A robot's wrist housing: it rolls on the forearm, holds the tool head between two cheeks, and encloses the gears that drive it. Datum: wrist centre; z toward the tool, tilting axis along x.
- Rear face z −277: reducer spigot 92, twelve M6 on 104.
- Gear cartridges on z: one with a 60 spigot and four M4 on 70, seated at z −265; one 48 across, its end at z −130, with M4 threads on 38.
- Cross cartridges: 48 spigots, four M4 on 59; seats at x −64, z −215 and x 64, z −205.
- Tilting reducer: seat x −64, body 112, eight M6 on 125.
- Opposite: a bearing of 125 outside, x 51 to 64, free to slide.
- Tool head: x −39 to 47 at the tilting axis, then a neck 92 across, and from 87.5 off the axis a shoulder that widens to 154; two brackets on the shoulder, up to 60 wide, reach 95 from the head's middle along y; tilts ±119°; two buffers, 40 x 25 with M8 studs, stop it at 121°.
- A belt 15 wide runs along each cheek's outside, 86 to 101 from the middle, with a tension roller on an M6 screw. A cover held by eight M4 encloses it.
- Zeroing gauge for the tilt: M8, through the edge of the right-hand cheek at x 68.
- 390 N m peak about each axis; gears in oil. 450 a year.

Seven bores on four axes meet in this housing, with a closed gear room in the middle. I cast it in A356 for its low weight at the arm's end, on its side in sand, with cores for the gap and the gear room. It is then bored from both cheeks and from the foot.

The gap is 98 wide, which leaves 2 mm beside the head's wider side and 10 on the other at the tilting axis, but only 3 on either side of its neck. Each cheek has a 15 thick wall, from x 49 to 64, that takes the reducer or the bearing. A rim 12 wide rises from it to x 84 and makes a trough for the flanges of the reducer and the cartridges. The belt runs just beyond the rim, from x 86 to 101, inside the cover that is screwed to it. The right-hand bore goes straight through without a shoulder, so the bearing can float while the reducer locates the axis.

At the bottom of the gap stands a web 22 thick. A buffer is screwed to each side of it, 90 behind the tilting axis. The cheeks and the crotch are cut back so that the head stays free to 128°, which leaves the buffers room to give.

The model, in CadQuery:

```python
"""Wrist fork."""

import math
import cadquery as cq

HAND = 170
PITCH = {3: 0.5, 4: 0.7, 5: 0.8, 6: 1, 8: 1.25, 10: 1.5, 12: 1.75, 16: 2, 20: 2.5}
CLEAR = {3: 3.4, 4: 4.5, 5: 5.5, 6: 6.6, 8: 9, 10: 11, 12: 13.5, 16: 18, 20: 22}
SEAT_PLAY = 0.02
SHIM = 0.5
DRAFT = math.tan(math.radians(1.5))


class Holes:
    def __init__(self, face, at, d, depth, kind="drill"):  # kind: drill, tap, tap through, spot
        self.face, self.at, self.d, self.depth, self.kind = face, at, d, depth, kind


class Seat:
    """A bored recess with its lead-in chamfer."""

    def __init__(self, face, d, depth, lead=0.8):
        self.face, self.d, self.depth, self.lead = face, d, depth, lead


def face(way, x=0, y=0, z=0):
    """The plane through a point that looks along an axis. On side faces the sketch runs along y and z."""
    sign = 1 if way[0] == "+" else -1
    normal = {"x": (sign, 0, 0), "y": (0, sign, 0), "z": (0, 0, sign)}[way[1]]
    return cq.Plane((x, y, z), (0, sign, 0) if way[1] == "x" else (1, 0, 0), normal)


def polar(radius, angle, about=(0, 0)):
    return about[0] + radius * math.cos(math.radians(angle)), about[1] + radius * math.sin(math.radians(angle))


def ring(circle, count, about=(0, 0)):
    return [polar(circle / 2, (k + 0.5) * 360 / count, about) for k in range(count)]


def grid(xs, ys):
    return [(x, y) for x in xs for y in ys]


def oblong(x0, x1, y0, y1, radius=0):
    return [(x0, y0, radius), (x1, y0, radius), (x1, y1, radius), (x0, y1, radius)]


def square(size, radius=0):
    return oblong(-size / 2, size / 2, -size / 2, size / 2, radius)


def both_sides(half):
    """An outline from its right half, which rises."""
    return [*half, *[(-p[0], *p[1:]) for p in reversed(half)]]


def corners(points):
    """Each corner of an outline (x, y, radius), with the ways in and out and the angle between them."""
    for k, p in enumerate(points):
        here = cq.Vector(*p[:2])
        into = (here - cq.Vector(*points[k - 1][:2])).normalized()
        out = (cq.Vector(*points[(k + 1) % len(points)][:2]) - here).normalized()
        yield here, into, out, math.atan2(into.cross(out).z, into.dot(out)), p[2] if len(p) > 2 else 0


def grown(points, by):
    """The counterclockwise, rounded outline moved outward."""
    moved = []
    for here, into, out, turn, radius in corners(points):
        at = here + cq.Vector(into.y + out.y, -into.x - out.x) * (by / (1 + math.cos(turn)))
        moved.append((at.x, at.y, radius + by * math.copysign(1, turn)))
    return moved


def outline(points, on, z=0):
    """The closed outline with rounded corners, at a height over a plane."""
    sketch = cq.Workplane(on).workplane(offset=z)
    for k, (here, into, out, turn, radius) in enumerate(corners(points)):
        leg = radius * math.tan(abs(turn) / 2)
        start, end = here - into * leg, here + out * leg
        sketch = sketch.lineTo(start.x, start.y) if k else sketch.moveTo(start.x, start.y)
        if radius:
            crown = here + (out - into).normalized() * (radius / math.cos(turn / 2) - radius)
            sketch = sketch.threePointArc((crown.x, crown.y), (end.x, end.y))
    return sketch.close()


def prism(points, z0, z1, on="XY"):
    return outline(points, on, z0).extrude(z1 - z0)


def drafted(points, z0, z1, on):
    inset = grown(points, -abs(z1 - z0) * DRAFT)
    return cq.Solid.makeLoft([outline(points, on, z0).val(), outline(inset, on, z1).val()], True)


def revolved(points, on):
    """A section (r, z, radius) revolved about the plane's normal."""
    section = cq.Plane(on.origin, on.xDir, on.yDir * -1)
    return outline(points, section).revolve(360, (0, 0, 0), (0, 1, 0))


def discs(d, z0, z1, on, at=((0, 0),)):
    return cq.Workplane(on).workplane(offset=z0).pushPoints(list(at)).circle(d / 2).extrude(z1 - z0)


def machined(body, *features):
    for f in features:
        if isinstance(f, Seat):
            r = f.d / 2
            mouth = [(r, -f.lead), (r + f.lead, 0)] if f.lead else [(r, 0)]
            body = body.cut(revolved([(0, 0), (0, -f.depth), (r, -f.depth), *mouth], f.face))
            continue
        body = body.cut(discs(f.d, -f.depth, 0, f.face, f.at))
        if f.kind == "tap":
            body = body.cut(discs(round(f.d - PITCH[f.d] + 0.01, 1), -f.depth - 3 * PITCH[f.d], 0, f.face, f.at))
    return body


BUFFER_D = 40
CENTRE = [(0, 0)]
WAVE_FLANGE = 138
WAVE_CIRCLE = 125
WAVE_BODY = 112
A4_SPIGOT = 92
A4_CIRCLE = 104
A4_SHOULDER = 127
BEARINGS = {"6001": (12, 28, 8), "6002": (15, 32, 9), "6904": (20, 37, 9), "61906": (30, 47, 9), "61808": (40, 52, 7), "61908": (40, 62, 12), "61820": (100, 125, 13), "12016": (120, 150, 16)}
FORK_BASE = -277
CROTCH = -124
CHEEK_IN = 49
CHEEK_FLOOR = 64
CHEEK_OUT = 84
CHEEK_RIM = 12
APEX = {"A5": -215, "A6": -205}  # where the cross shafts meet the drive shafts
CHEEK = both_sides([(52, -269, 40), (52, -71, 20), (87, -36, 86.5), (87, 87, 86.5)])
CARTRIDGE_D, CARTRIDGE_FLANGE, CARTRIDGE_CIRCLE, CARTRIDGE_END = 48, 70, 59, 70
GEAR_ROOM = (APEX["A5"] - 30, APEX["A6"] + 37)
QUILL_CASE_D = 60
QUILL_CIRCLE = 70
QUILL_SEAT_Z = 50
STUB_SHIFT = 4.5
COVER_SCREWS = [(0, 78), *grid((-78, 78), [0]), *grid((-43, 43), (-118, -190)), (0, -260)]
LEFT_FLOOR, RIGHT_FLOOR, FORK_FOOT = face("-x", -CHEEK_FLOOR), face("+x", CHEEK_FLOOR), face("-z", z=FORK_BASE)
A5_CROSS, A6_CROSS = face("-x", -CHEEK_FLOOR, 0, APEX["A5"]), face("+x", CHEEK_FLOOR, 0, APEX["A6"])
COVER_BOLTS = [Holes(face(way, x), COVER_SCREWS, 4, 10, "tap") for way, x in (("-x", -CHEEK_OUT), ("+x", CHEEK_OUT))]
CROSS_SEATS = [Seat(on, CARTRIDGE_D, 30) for on in (A5_CROSS, A6_CROSS)]
CROSS_BOLTS = [Holes(on, ring(CARTRIDGE_CIRCLE, 4), 4, 12, "tap") for on in (A5_CROSS, A6_CROSS)]
A5_SEAT, A5_BOLTS = Seat(LEFT_FLOOR, WAVE_BODY + SEAT_PLAY, 16), Holes(LEFT_FLOOR, ring(WAVE_CIRCLE, 8), 6, 16, "tap through")
TRUNNION_SEAT = Seat(RIGHT_FLOOR, BEARINGS["61820"][1] + SEAT_PLAY, 16)  # bored through: the reducer locates the tilting axis, and this bearing floats
A4_SEAT, A4_BOLTS = Seat(FORK_FOOT, A4_SPIGOT + SEAT_PLAY, APEX["A5"] - QUILL_SEAT_Z - FORK_BASE), Holes(FORK_FOOT, ring(A4_CIRCLE, 12), 6, 16, "tap")
QUILL_SEAT = Seat(face("-z", z=FORK_BASE + A4_SEAT.depth), QUILL_CASE_D, 21)
QUILL_BOLTS = Holes(QUILL_SEAT.face, ring(QUILL_CIRCLE, 4), 4, 12, "tap")
STUB_SEAT = Seat(face("-z", z=GEAR_ROOM[1]), CARTRIDGE_D, APEX["A6"] + STUB_SHIFT + CARTRIDGE_END + SHIM - GEAR_ROOM[1], 0)
STUB_RELIEF, STUB_FLOOR = Holes(face("-z", z=GEAR_ROOM[1] + STUB_SEAT.depth), CENTRE, 24, 6, "spot"), 12
STUB_BOLTS = Holes(face("+z", z=GEAR_ROOM[1] + STUB_SEAT.depth + STUB_FLOOR), [polar(19, a) for a in (60, 120, 240, 300)], CLEAR[4], STUB_FLOOR)
FORK_PLUGS = [Holes(face(way, 0, y, APEX["A6"]), CENTRE, 10, 16, "tap through") for way, y in (("+y", CHEEK[0][0]), ("-y", -CHEEK[0][0]))]  # oil filler and drain
A5_FREE = 128
A5_STOP_R = 90
WEB_HALF = 11
A5_BUFFERS = Holes(face("+y", 0, WEB_HALF, -A5_STOP_R), CENTRE, 8, 2 * WEB_HALF, "tap through")
HEAD = [(46, 87.5, 2), (67, 91, 3), (77, 104, 8)]  # the tool head's shoulder: radius, distance from the tilting axis, rounding
HOLDER_ROOM = both_sides([(70, 104), (95, 117, 4), (95, 170)])
A5_GAUGE_ANGLE = 20
A5_GAUGE_X = 68
A5_GAUGE_R = 85
A5_GAUGE = Holes(cq.Plane((A5_GAUGE_X, *polar(A5_GAUGE_R + 1, A5_GAUGE_ANGLE)), (1, 0, 0), (0, *polar(1, A5_GAUGE_ANGLE))), CENTRE, 8, 14, "tap through")
ROLLERS, ROLLER_THROW, ROLLER_FOOT = {"A5": (105, 7.1), "A6": (105, 8.3)}, 4, CHEEK_FLOOR - 1
ROLLER_BOLTS = [
    Holes(face(way, x), [(ROLLERS[axis][1], ROLLER_THROW - ROLLERS[axis][0])], 6, 11, "tap")
    for axis, way, x in (("A5", "-x", -ROLLER_FOOT), ("A6", "+x", ROLLER_FOOT))
]


def fork_casting():
    body = revolved([(0, FORK_BASE), (A4_SHOULDER / 2, FORK_BASE), (A4_SHOULDER / 2, FORK_BASE + 1), (73, FORK_BASE + 15, 3), (73, FORK_BASE + 24, 8), (46, -205), (0, -205)], face("+z"))
    for side in (face("+x"), face("-x")):
        body = body.union(drafted(CHEEK, 0, CHEEK_OUT, side))
    for side, cross in ((face("+x"), A6_CROSS), (face("-x"), A5_CROSS)):
        body = (
            body.cut(drafted(grown(CHEEK, -CHEEK_RIM - 2), CHEEK_OUT + 5, CHEEK_FLOOR - 1, side))
            .union(discs(WAVE_FLANGE + 2, CHEEK_FLOOR - 2, CHEEK_FLOOR, side))
            .union(discs(CARTRIDGE_FLANGE + 1, -2, 0, cross))
        )
    body = body.cut(prism(oblong(-CHEEK_IN, CHEEK_IN, CROTCH, 150, 12), -100, 100, "XZ"))
    for angle in (A5_FREE, -A5_FREE):
        swung = cq.Plane((0, 0, 0), (1, 0, 0), (0, *polar(1, 90 + angle)))
        body = body.cut(revolved([(0, HEAD[0][1]), *HEAD, (HEAD[-1][0], HAND), (0, HAND)], swung))
        body = body.cut(prism(HOLDER_ROOM, -30, 30, cq.Plane((0, 0, 0), swung.yDir, swung.xDir)))
    body = (
        body.union(discs(54, -STUB_FLOOR, 0, STUB_BOLTS.face))
        .union(prism(oblong(-CHEEK_IN, CHEEK_IN, -WEB_HALF, WEB_HALF), CROTCH, BUFFER_D / 2 + 1 - A5_STOP_R))
        .cut(prism(square(74, 12), *GEAR_ROOM))
    )
    for seat in (*CROSS_SEATS, A5_SEAT, TRUNNION_SEAT, QUILL_SEAT):
        body = body.cut(discs(seat.d - 6, -seat.depth - 2, 20, seat.face))
    return body.cut(discs(STUB_SEAT.d - 8, 4 - STUB_SEAT.depth, 1, STUB_SEAT.face))


part = fork_casting()
part = machined(part, *COVER_BOLTS, *CROSS_SEATS, *CROSS_BOLTS, A5_SEAT, A5_BOLTS, TRUNNION_SEAT, A5_BUFFERS, A5_GAUGE, *ROLLER_BOLTS)
part = machined(part, A4_SEAT, A4_BOLTS, QUILL_SEAT, QUILL_BOLTS, STUB_SEAT, STUB_RELIEF, STUB_BOLTS, *FORK_PLUGS)

result = part
```
